Front half of the case of a three-pole, 660 V circuit breaker, worked through a closed cabinet door; 20,000 a year. Datum: panel z = 0, case centre x = y = 0, supply toward +y, mm.

- Meets the base, 225 x 225, at z = 68. M5 case screws at (±37.5, ±102); M5 panel screws pass through both at (±37.5, ±88.5).
- The crossbar, 18 mm across, turns at y = -25, z = 37, at the foot of slots in the base's partitions. The trip bar, 10 mm across, turns at y = -62, z = 68, half in the base and half in the cover.
- Door opening 105 x 93, centred on (13.5, -6.5).
- The handle turns about y = -8, z = 48. Its curved shield has a radius of 61 and is 61.5 wide; its paddle, 36 x 12, swings from 11° toward -y to 18.5° toward +y. Only the cover keeps it on its lever.
- Stop the outer contact arms (x = ±75) at y = 44, z = 62.
- Hold down the arc chutes, whose tops are at z = 70, y = 41 to 75.
- Calibration screws at x = 0, ±75, z = 82 are set from the -y end, case closed.
- Terminal covers sit at z = 95, beyond y = ±77.8, each held by two M4 screws at x = ±37.5, y = ±76.5, in press-in bushes 6 mm across and 8 long.
- The face takes two rubber plugs, 15 mm across, at (±77, 24) and a current label, 21 x 10, at (43, -2).
- Hot arc gas must be hindered from crossing between poles.

The cover faces arc gas and 660 V, so it is compression-moulded in glass-filled polyester (BMC), a thermoset that insulates and does not melt.

The raised surround is 103 x 91 mm at its foot, which leaves 1 mm all round in the door. Under it a vault of 61.5 mm radius clears the handle's shield by 0.5 mm and traps it. The window is 46 x 52 mm: narrower than the shield, yet about 1 mm clear of the paddle at on.

The general roof is 103 - 98 = 5 mm thick. Ribs reach down from it to 0.2 mm above the chutes. Two rounded buffers go on to z = 62, below the seam, where the outer arms strike them.

Tongues 3 mm deep enter the partitions and make the gas turn corners. Two larger ones fill the slots above the crossbar. In the load end three 10.2 mm ports line up with the calibration screws, each with a shoulder for a closing cap.

CAD program (build123d, mm):

```python
"""Cover."""

from math import atan2, cos, degrees, dist, radians, sin, tan
from build123d import *

WIDTH, HEIGHT, DEPTH, SEAM = 225, 225, 103, 68
END, PITCH, DRAFT = HEIGHT / 2, 75, 1
POLES, PARTITIONS = (-PITCH, 0, PITCH), (-PITCH / 2, PITCH / 2)
BAY_W = 61
BAY_U = 81.5
COVER_BAY_U = 84
CHAMBER_W = 65
CHAMBER_U = 79
CEILING = 98
LOW_CEILING = 91
LOW_U = 66
WALL = 4
RECESS_D = 10.2
CAP_D = 12
CLEAR_M5 = 5.5
LOCK_WASHER = (9.2, 5.1, 1.2)
LAP_W, LAP_X, LAP_U = 2, PITCH + CHAMBER_W / 2 + 1, 76  # the side walls lap at the seam
TONGUE_W = 3
TONGUE_U = (-55, 72)
FIBRE_T = 2
BAFFLE_W = 66
BAFFLE_T = 4
BAFFLE_TOP = 73
BAFFLE_U = BAY_U - (BAFFLE_T + 1) / 2
FACE_U = 69
FACE_STEP = 0.3
NOTCH_STEP = 1.5
STEP_U = 77.5
STEP_H = 95
STRIP_W = 14
EAR_U = 76.5
MOUNT_U = 88.5
COVER_SCREW_U = 102
COUNTERBORE_D = 10.5
COVER_SCREWS = ((1, 35), (-1, 20))  # end, length; the lower pair lies deep
SCREW_TIP_H = 56.5
INSERT_M4 = (6, 8)
CORED_H = 107
SURROUND_X, SURROUND_U, CREASE_U, SURROUND_H, SURROUND_EDGE = (-38, 65), (-52, 39), (-34, 21), 114, 109
WINDOW_W, WINDOW_U = 46, (-31, 21)
PLUG_X, PLUG_U, PLUG_D, PLUG_HEAD, PLUG_RECESS = 77, 24, 15, 1.5, (20, 25, 0.8)
PLUG_STEM, PLUG_L = 10, 4
AMPS_LABEL = (21, 10)
AMPS_AT = (43, -2)
AMPS_DEPTH = 1.2
TIP_U = 52
TIP_W = 10
ARM_TOP = 40.5
HOLD_U = 50
CHEEK_TOP = 70
LEVER_AT = (-8, 48)
BAR_AT = (-25, 37)
ARM_AT = (3, 25)
TRIP_AT = (-62, SEAM)
OPEN = 20
WIPE = 5
PLAY = 0.2
BAR_D = 18
TRIP_D = 10
SHIELD_R = 61
SHIELD_W = 61.5
ADJUSTER_H = 82


def toward(p, length, angle):
    return p[0] + length * cos(radians(angle)), p[1] + length * sin(radians(angle))


def bearing(p, q):
    return degrees(atan2(q[1] - p[1], q[0] - p[0]))


def turned(p, about, angle):
    return toward(about, dist(about, p), bearing(about, p) + angle)


ARM_OPEN, ARM_ANGLE = turned(ARM_AT, BAR_AT, OPEN), OPEN - WIPE
SLOPE = tan(radians(DRAFT))
PORTS = [Pos(x, FIBRE_T + PLAY - COVER_BAY_U, ADJUSTER_H) * Rot(-90, 0, 0) for x in POLES]
CUT, KEEP = Mode.SUBTRACT, Mode.INTERSECT


def opened(p):
    """Where a point of the closed arm lies when the breaker is open."""
    return toward(ARM_OPEN, dist(ARM_AT, p), bearing(ARM_AT, p) + ARM_ANGLE)


def block(w, l, start, end, mode=Mode.ADD, draft=DRAFT, rotation=(0, 0, 0)):
    """A moulded block or pocket, w x l at height start, that narrows by its draft on the way to end."""
    lean = 2 * abs(end - start) * tan(radians(draft))
    rims = [Wire.make_rect(a, b, Plane.XY.offset(z)) for a, b, z in ((w, l, start), (w - lean, l - lean, end))]
    return BasePartObject(Solid.make_loft(rims, ruled=True), rotation=rotation, mode=mode)


def post(d, start, end, mode=Mode.ADD, draft=DRAFT):
    """A round boss or hole, d across at height start."""
    plane, high = Plane((0, 0, start), z_dir=(0, 0, end - start)), abs(end - start)
    solid = Solid.make_cone(d / 2, d / 2 - high * tan(radians(draft)), high, plane) if draft else Solid.make_cylinder(d / 2, high, plane)
    return BasePartObject(solid, mode=mode)


def outline(*corners):
    """A polygon; a corner's third number is its radius."""
    with BuildSketch(mode=Mode.PRIVATE) as sketch:
        Polygon(*[c[:2] for c in corners], align=None)
        for x, y, radius in (c for c in corners if len(c) == 3):
            fillet(sketch.vertices().sort_by_distance((x, y, 0))[0], radius)
    face = sketch.face()
    return add(face if face.normal_at().Z > 0 else -face)


def holes(d, *places):
    with Locations(*places):
        Circle(d / 2, mode=CUT)


def at_poles(*us):
    return Locations(*[(x, u) for x in POLES for u in us])


def at_partitions(*us):
    return Locations(*[(x, u) for x in PARTITIONS for u in us])


def bar_slot(play, bottom):
    """The slot down which the crossbar reaches its seat, seen along the bar."""
    u, half = BAR_AT[0], BAR_D / 2 + play
    top = half + (SEAM - bottom) * SLOPE
    outline((u - half, bottom), (u + half, bottom), (u + top, SEAM), (u - top, SEAM))


def port():
    """A nut driver reaches the calibration screw through it, in the closed case; a cap then seals it"""
    with BuildPart(mode=Mode.PRIVATE) as hole:
        post(RECESS_D, 0, WALL + 1, draft=0)
        post(CAP_D + PLAY, 0, -END, draft=0)
    return hole.part


(x0, x1), (u0, u1), floor = SURROUND_X, SURROUND_U, DEPTH - PLUG_RECESS[2] - PLUG_HEAD
face = [(u0, SURROUND_EDGE), (CREASE_U[0], SURROUND_H), (CREASE_U[1], SURROUND_H), (u1, SURROUND_EDGE)]
with BuildPart() as surround:
    with Locations(((x0 + x1) / 2, (u0 + u1) / 2)):
        block(x1 - x0, u1 - u0, DEPTH, SURROUND_H, draft=3)
    with BuildSketch(Plane.YZ):
        outline((u0, DEPTH), *face, (u1, DEPTH))
    extrude(amount=WIDTH, both=True, mode=KEEP)
    fillet(surround.edges().filter_by(lambda e: abs(e.tangent_at().Z) > 0.9), 1.5)
    with BuildSketch(Plane.YZ):  # sunk fields at both ends of the window
        for (a, ha), (b, hb) in (face[:2], face[:1:-1]):
            end = WINDOW_U[0] + 1 if a < 0 else WINDOW_U[1] - 1
            outline((a, ha - 1.2), (end, hb - 1.2 + (end - b) * (hb - ha) / (b - a)), (end, SURROUND_H + 1), (a, SURROUND_H + 1))
    extrude(amount=WINDOW_W / 2, both=True, mode=CUT)
with BuildPart() as vault:
    with Locations((0, *LEVER_AT)):
        Cylinder(SHIELD_R + 0.5, WIDTH, rotation=(0, 90, 0))
    block(SHIELD_W + 1.5, 2 * LOW_U, CEILING - 1, SURROUND_H, KEEP)
with BuildPart() as tongue:  # closes the slot over the crossbar
    with BuildSketch(Plane.YZ):
        bar_slot(0, BAR_AT[1] + 5)
        holes(BAR_D + 2 * PLAY, BAR_AT)
    extrude(amount=PITCH, both=True)
    block(PITCH - CHAMBER_W, HEIGHT, SEAM, BAR_AT[1], KEEP)
u, h = opened((TIP_U - 5, ARM_TOP + PLAY))
with BuildPart() as buffer:  # stops an outer arm as it opens
    with BuildSketch(Plane.YZ):
        outline((u - 5, CEILING), (u - 3.4, h + 0.1, 3.3), (u + 3.4, h + 0.1, 3.3), (u + 5, CEILING))
    extrude(amount=TIP_W, both=True)
    block(TIP_W + 2, HEIGHT, CEILING, h, KEEP)
with BuildPart() as cover:
    block(WIDTH, HEIGHT, SEAM, DEPTH)
    add(surround.part)
    with at_poles(0):
        block(CHAMBER_W, 2 * CHAMBER_U, SEAM, LOW_CEILING, CUT)
        block(CHAMBER_W, 2 * LOW_U, SEAM, CEILING, CUT)
    add(vault.part, mode=CUT)
    with Locations((x1 - 13.5, (u0 + u1) / 2)):  # cored out under the surround
        block(16, u1 - u0 - 16, CEILING, CORED_H, CUT)
    with at_poles(HOLD_U):  # rib that holds the chute down
        block(CHAMBER_W + 3, WALL, CEILING, CHEEK_TOP + PLAY)
    with Locations((-PITCH, 0), (PITCH, 0)):
        add(buffer.part)
    with at_partitions(sum(TONGUE_U) / 2):
        block(TONGUE_W, TONGUE_U[1] - TONGUE_U[0], SEAM, SEAM - TONGUE_W)
    with GridLocations(2 * LAP_X, 0, 2, 1):
        block(LAP_W - 0.1, 2 * LAP_U, SEAM, SEAM - TONGUE_W)
    with at_partitions(0):
        add(tongue.part)
    with Locations((0, *TRIP_AT)):
        Cylinder(TRIP_D / 2 + PLAY, 2 * PITCH, rotation=(0, 90, 0), mode=CUT)
    for end, length in COVER_SCREWS:
        with Locations(Rot(0, 0, 90 - 90 * end)):
            with Locations((0, STEP_U + 20)):  # seat of the terminal cover
                block(WIDTH + 10, 40, DEPTH, STEP_H, CUT)
            with Locations((0, FACE_U + 20)):
                block(WIDTH + 10, 40, DEPTH, DEPTH - FACE_STEP, CUT)
            with at_poles(COVER_BAY_U + 20):
                block(BAY_W, 40, SEAM, STEP_H, CUT)
            with at_poles(BAFFLE_U):  # rebate that backs the baffle's top edge
                block(BAFFLE_W + 1, BAFFLE_T + 1, SEAM, BAFFLE_TOP + PLAY, CUT)
            with at_partitions(EAR_U):
                block(STRIP_W + 1, 2 * (EAR_U - FACE_U), DEPTH, DEPTH - NOTCH_STEP, CUT)
                post(STRIP_W, DEPTH, STEP_H, CUT)
                post(INSERT_M4[0], STEP_H, STEP_H - INSERT_M4[1], CUT, 0)
            with at_partitions(MOUNT_U):
                post(COUNTERBORE_D, STEP_H, STEP_H - 10, CUT)
                post(CLEAR_M5 + 1, STEP_H, SEAM, CUT)
            with at_partitions(COVER_SCREW_U):
                post(COUNTERBORE_D, STEP_H, SCREW_TIP_H + length - LOCK_WASHER[2], CUT)
                post(CLEAR_M5 + 1, STEP_H, SEAM, CUT)
    with Locations((0, sum(WINDOW_U) / 2)):
        block(WINDOW_W, WINDOW_U[1] - WINDOW_U[0], SURROUND_H, CEILING, CUT)
    with Locations(AMPS_AT):
        block(AMPS_LABEL[0] + 1, AMPS_LABEL[1] + 1, SURROUND_H, SURROUND_H - AMPS_DEPTH, CUT)
    with Locations((-PLUG_X, PLUG_U), (PLUG_X, PLUG_U)):
        post(PLUG_STEM + 2 * WALL, CEILING, floor - PLUG_L - WALL)  # keeps the plug's hole blind
        block(*PLUG_RECESS[:2], DEPTH, DEPTH - PLUG_RECESS[2], CUT)
        post(PLUG_D + 0.4, DEPTH, floor, CUT, 0)
        post(PLUG_STEM, floor, floor - PLUG_L - 0.5, CUT, 0)
    with Locations(*PORTS):
        add(port(), mode=CUT)

result = cover.part
```
